- Holds the end of a soft sealing band in the cap of a rodless cylinder, and backs the end of a steel cover strip above it.
- Heights are from the bore axis; x runs outward from the barrel's end.
- The cap offers a curved bed of 20 mm radius, 15.5 mm long, in a window 21 mm wide at its mouth and 20.35 mm at the bed's end. From 7.2 mm either side of the middle, the bed turns up at a 3 mm radius.
- The band lies on the bed. It is 15.6 mm wide and 1.2 mm thick in the middle. Two ribs, 4.8 mm apart and 8 mm over their beads, rise to 23.7 mm.
- The strip, 15 x 0.2 mm, has its underside at 27.3 mm and ends at x = 8.5.
- M4 set screws press down at x = 4.5, on the strip, and at x = 12, with about 600 N each.
- The band must not be cut, however hard the screws are turned. Both bands are pushed in blind with the cap.
- 10,000 a year.

The grip must not depend on the screw, so the clamp is a bridge. Its two feet stand on the bed beside the band, and only then has the jaw reached its depth: 0.3 mm into a middle 1.2 mm thick. More torque loads the feet, not the band, as long as the bridge holds.

So that it holds, the clamp is of 17-4PH steel, hardened to a yield point of at least 900 MPa. Over the ribs the bridge is 3.3 mm thick and 15 mm long, a section modulus of 27.2 mm³. A foot's 600 N, 6.65 mm away, gives 147 MPa there, and 6063-T6 yields from 170 MPa. At about 1 kN a screw, or 0.8 N m, an aluminium bridge would fold and drive the jaw into the band, and a 2 mm key can turn twice that. The steel one stands 3.7 kN a screw, or 2.9 N m, which is more than the key can give.

The jaw is 4 mm wide and fits between the ribs, which keep 0.3 mm of air outside their beads. Three notches 0.6 mm deep give it teeth against pulling. The flat top lies at 27.3 mm, so the inner screw pinches the strip metal on metal.

It is 20 mm wide, which leaves 0.17 mm on each side where the window is narrowest, and 15 mm long, enough to lie under both screws. Chamfers of 0.8 mm at both ends lead the band under the jaw and the strip over the top, and let it go in either way round.

The clamp is metal injection moulded, notches and chamfers with it, then tumbled and hardened. The section is constant, so slices of an extruded 6063-T6 profile would need only the notches and chamfers milled, but they would fold.

CAD program (CadQuery, mm):

```python
"""Band clamp, of hardened 17-4PH steel, so that the screws can't fold it into the band. Either way round, chamfers lead the band under its toothed jaw and the strip over its top.
Here z = 0 is the barrel's underside, 36.5 below the bore axis, and x = 0 is the clamp's middle, 8 outward from the barrel's end."""

import math
import cadquery as cq

BORE = 40
AXIS_Z = 36.5  # height of the bore axis
BORE_R = BORE / 2
BARREL_H = 64
SLOT_W = 7
SEAT_W, SEAT_TOP_Z = 16, 58  # the band's seat in the barrel; the tops of its wings, on both sides of the ribs, have the same slope
BEAD = 0.5
STRIP_T = 0.2
BED_Z = BARREL_H - STRIP_T
BAND_BED_W = 6
BAND_BED_ANGLE = 21
BAND_W = 15.6
BAND_TOP = 60.2
BAND_GROOVE_W, BAND_GROOVE_Z = 4.8, 57.7  # between its two snap ribs
CLAMP_L, CLAMP_W, CLAMP_PLAY, CLAMP_LEAD = 15, 20, 0.3, 0.8
CLAMP_JAW_W, CLAMP_BITE = 4, 0.3  # between the band's ribs; it has bitten so deep when the clamp's feet stand on the bed
CLAMP_NOTCHES, CLAMP_NOTCH_PITCH, CLAMP_NOTCH_DEPTH = 3, 3.5, 0.6


def both_sides(half):
    """A whole outline from its right half, which is listed from the bottom up."""
    return [*half, *[(-y, z) for y, z in reversed(half) if y]]


def seat_z(y):
    """The height of the band's seat at y."""
    edge = AXIS_Z + math.sqrt(BORE_R**2 - (SEAT_W / 2) ** 2)
    return SEAT_TOP_Z + (edge - SEAT_TOP_Z) * (2 * y - SLOT_W) / (SEAT_W - SLOT_W)


def bed_z(y):
    """The height of the bed's rounded end at y, where the clamp's feet stand."""
    r, angle = BORE_R + BAND_BED_W / 2, math.radians(BAND_BED_ANGLE)
    return AXIS_Z + r * math.cos(angle) - math.sqrt((BAND_BED_W / 2) ** 2 - (y - r * math.sin(angle)) ** 2)


def clamp_section():
    """A bridge over the sealing band: its feet stand on the cap's bed, its jaw reaches down between the band's ribs, its top backs the cover strip."""
    wing, rib, jaw = BAND_W / 2 + CLAMP_PLAY, SLOT_W / 2 + BEAD + CLAMP_PLAY, CLAMP_JAW_W / 2
    arch = [(wing, seat_z(wing) + 2 * CLAMP_PLAY), (rib, seat_z(rib) + 2 * CLAMP_PLAY), (rib, BAND_TOP + CLAMP_PLAY), (jaw, BAND_TOP + CLAMP_PLAY), (jaw, BAND_GROOVE_Z - CLAMP_BITE)]
    side = CLAMP_W / 2
    middle = (wing + side) / 2
    return (
        cq.Workplane("YZ")
        .moveTo(side, bed_z(side))
        .threePointArc((middle, bed_z(middle)), (wing, bed_z(wing)))
        .polyline(both_sides(arch), includeCurrent=True)
        .lineTo(-wing, bed_z(wing))
        .threePointArc((-middle, bed_z(middle)), (-side, bed_z(side)))
        .lineTo(-side, BED_Z)
        .lineTo(side, BED_Z)
        .close()
    )


def clamp_notches():
    return [(k - (CLAMP_NOTCHES - 1) / 2) * CLAMP_NOTCH_PITCH for k in range(CLAMP_NOTCHES)]


jaw, ends = BAND_GROOVE_Z - CLAMP_BITE, (-CLAMP_L / 2, CLAMP_L / 2)

clamp = (
    clamp_section()
    .extrude(CLAMP_L / 2, both=True)
    .edges("|X")
    .filter(lambda e: e.Center().z > BAND_GROOVE_Z - 2 * CLAMP_BITE)
    .fillet(0.4)
)

notches = (
    cq.Workplane("XZ")
    .pushPoints([(x, jaw) for x in clamp_notches()])
    .polygon(4, 2 * CLAMP_NOTCH_DEPTH)
    .extrude(BAND_GROOVE_W / 2, both=True)
)
jaw_leads = (
    cq.Workplane("XZ")
    .pushPoints([(x, jaw) for x in ends])
    .polygon(4, 2 * CLAMP_LEAD)
    .extrude(BAND_GROOVE_W / 2, both=True)
)
top_leads = (
    cq.Workplane("XZ")
    .pushPoints([(x, BED_Z) for x in ends])
    .polygon(4, 2 * CLAMP_LEAD)
    .extrude(CLAMP_W, both=True)
)

result = clamp.cut(notches).cut(jaw_leads).cut(top_leads)
```
